Each tooth of a motor's stator needs insulation between its steel and its coil, in two pieces fitted from the sides before winding. We build 120,000 teeth a year, so 240,000 pieces.

The tooth's stem is 16 mm wide and 104 mm long. It runs from 51.2 to 71 mm from the motor's axis, between a shoe and the yoke. A machine winds 54 turns of 1.25 mm wire round it, under tension, up to 7.5 mm thick. The pieces must keep the turns off shoe and yoke, and guide them at the ends.

Teeth stand every 30°, and nothing may cross into the neighbour's sector. At the rear, a carrier rests on the pieces 12 mm behind the steel; its twelve-sided lip, 69.4 mm from the axis, fits inside their outer walls.

The motor runs on 200 V, and the winding may reach 125 °C. Varnish follows.

Both pieces can be the same moulding if one is turned end for end, so one tool makes all 240,000. At one end the half reaches 5 mm past the tooth's middle and carries a tongue 2.5 mm long; at the other it stops 5 mm short and has the matching notch. The two then locate each other, and the wire's pull clamps them.

PBT with 30% glass stays stiff under the winding at 125 °C, and the V0 grade resists flame. The wall is 1 mm along the flanks, to save room for copper, and 1.8 mm over the ends, where the wire turns. The corners there are rounded by 1.5 mm. Cheeks stand on both sides of the coil and reach 12 mm past the steel, where they carry the bus carrier. Draft on both faces thins them from 1.45 mm, where the half reaches past the tooth's middle, to 1.15 mm at the flank and 0.95 mm at the outer edge by the yoke. They are trimmed 0.4 mm short of the sector's border.

The tool opens across the tooth, with 0.6° of draft.

The part in FreeCAD (millimetres):

```python
"""Insulator half. Two of these, one turned end for end, close round a tooth from its sides. z = 0 is the middle of the stack."""

import FreeCAD as App
import Part
from FreeCAD import Vector
from math import radians, tan

TEETH = 12
STACK_L = 104
TOOTH_W = 16
YOKE_Y = 71
NECK_Y = 51.2
SLOT_WALL, END_WALL, CHEEK_T, CHEEK_H, LAP, LAP_TONGUE, PLASTIC_DRAFT = 1, 2, 1.5, 12, 5, (2.5, 6), 0.6


def slope(angle):
    return tan(radians(angle))


def outline(*corners):
    """A flat face through corners (x, y, z)."""
    points = [Vector(*c) for c in corners]
    return Part.Face(Part.makePolygon(points + points[:1]))


SECTOR = 360 / TEETH
INSULATOR_FROM, INSULATOR_TO = -LAP - LAP_TONGUE[0], YOKE_Y * slope(SECTOR / 2)


def drafted_block(y0, y1, half_length, x_to, grow):
    """A block along the insulator's pull, whose sides lean out (grow = 1) or in (-1)."""
    ends = []
    for x in (INSULATOR_FROM, x_to):
        d = grow * (x - INSULATOR_FROM) * slope(PLASTIC_DRAFT)
        low, high, z = y0 - d, y1 + d, half_length + d
        ends.append(Part.makePolygon([Vector(x, low, -z), Vector(x, high, -z), Vector(x, high, z),
                                      Vector(x, low, z), Vector(x, low, -z)]))
    return Part.makeLoft(ends, True, True)


def insulator_room():
    """What is open toward the other half: the tooth's room, and the laps with their tongue and notch."""
    middle, (reach, width), far = (NECK_Y + YOKE_Y) / 2, LAP_TONGUE, STACK_L
    room = drafted_block(NECK_Y - 5, YOKE_Y + 5, STACK_L / 2 + 0.2, TOOTH_W / 2, -1)
    for x, half, way in ((-LAP, width / 2 - 0.05, 1), (LAP, width / 2, -1)):
        laps = [(INSULATOR_FROM - 1, NECK_Y - 5), (x, NECK_Y - 5), (x, middle - half), (x - way * reach, middle - half), (x - way * reach, middle + half), (x, middle + half),
                (x, YOKE_Y + 5), (INSULATOR_FROM - 1, YOKE_Y + 5)]
        room = room.fuse(outline(*laps).extrude(Vector(0, 0, way * far)))
    return room


half = drafted_block(NECK_Y, YOKE_Y, STACK_L / 2 + CHEEK_H, INSULATOR_TO, -1)
half = half.cut(drafted_block(NECK_Y + CHEEK_T, YOKE_Y - CHEEK_T, STACK_L, INSULATOR_TO, 1))

x, z = TOOTH_W / 2 + SLOT_WALL, STACK_L / 2 + END_WALL
lean = (x - INSULATOR_FROM) * slope(PLASTIC_DRAFT)
y = NECK_Y + 0.5
sleeve = outline((INSULATOR_FROM, y, -z), (x, y, lean - z), (x, y, z - lean), (INSULATOR_FROM, y, z)).extrude(Vector(0, YOKE_Y - NECK_Y - 1, 0))
corners = [e for e in sleeve.Edges if e.CenterOfMass.x > x - 0.01 and e.BoundBox.ZLength < 0.01]
half = half.fuse(sleeve.makeFillet(1.5, corners))

# the next tooth's side of the slot, 0.4 short of its middle
y0, y1 = NECK_Y - 5, YOKE_Y + 5
beyond = outline((y0 * slope(SECTOR / 2) - 0.4, y0, -STACK_L), (INSULATOR_TO + 5, y0, -STACK_L),
                 (INSULATOR_TO + 5, y1, -STACK_L), (y1 * slope(SECTOR / 2) - 0.4, y1, -STACK_L))
half = half.cut(beyond.extrude(Vector(0, 0, 2 * STACK_L)))
half = half.cut(insulator_room())

result = half
Part.show(result)
```
